A drone's motor needs a shaft that ties its rotor to two bearings. The propeller bolts straight to the rotor, so no drive torque passes through the shaft. Heights run from the underside of the lower bearing.

- Two bearings of 12 mm bore with a spacer between them; the stack ends at 26 mm.
- The rotor's boss sits on the stack. Its 12.02 mm bore ends at a web at 38 mm. One M5 screw comes down through the web and reaches 8 mm below it.
- That screw must clamp boss, inner rings and spacer together.
- Below the bearing there is a space 24 mm across and 5 mm deep. The lower inner ring is about 17 mm across.
- Thrust pulls the rotor upward with 216 N.
- Outdoors, damp air; 900 a year.

One screw has to clamp everything, so the shaft goes in from below and has a head. The head bears on the lower inner ring, and the screw draws the rotor down against it.

The head is 16 mm across: wide enough to seat on the inner ring, small enough to stay off the outer one. It is 2.5 mm thick, half the depth of the space below.

The stem is 11.99 mm in diameter, to slide through the rings. It ends at 37.5 mm, 0.5 mm short of the web. If it touched, the screw would tighten against the shaft and leave the bearings loose.

An M5 thread 10 mm deep takes the 7.5 mm of screw that reaches it. Thrust adds only 216 / 14.2 = 15 MPa to that screw. The shaft is turned from stainless 303 bar, which needs no plating on the fit.

The part in CadQuery (millimetres):

```python
"""Motor shaft, head down. z = 0 lies 5 mm below the underside of the lower bearing."""

import math
import cadquery as cq

M5 = 5
PITCH = {3: 0.5, 4: 0.7, 5: 0.8, 6: 1}
LEAD = 0.5  # lead-in chamfers
BASE_T = 5
BEARING_ID = 12
SHAFT_HEAD, SHAFT_TOP, SHAFT_THREAD = (16, 2.5), 42.5, 10


def tapped(origin, d, depth):
    """A blind thread, with the tap drill's run-on and point."""
    core, run = (d - PITCH[d]) / 2, depth + 2 * PITCH[d]
    point = core / math.tan(math.radians(59))
    return (
        cq.Workplane("XZ", origin=origin)
        .polyline([(0, 0), (d / 2, 0), (d / 2, -depth), (core, -depth), (core, -run), (0, -run - point)])
        .close()
        .revolve(360, (0, 0, 0), (0, 1, 0))
    )


r, head = BEARING_ID / 2 - 0.005, BASE_T - SHAFT_HEAD[1]
shaft = (
    cq.Workplane("XY", origin=(0, 0, head))
    .circle(SHAFT_HEAD[0] / 2)
    .extrude(SHAFT_HEAD[1])
    .union(cq.Workplane("XY", origin=(0, 0, head)).circle(r).extrude(SHAFT_TOP - head))
    .faces(">Z")
    .edges()
    .chamfer(LEAD)
    .cut(tapped((0, 0, SHAFT_TOP), M5, SHAFT_THREAD))
)

result = shaft
```
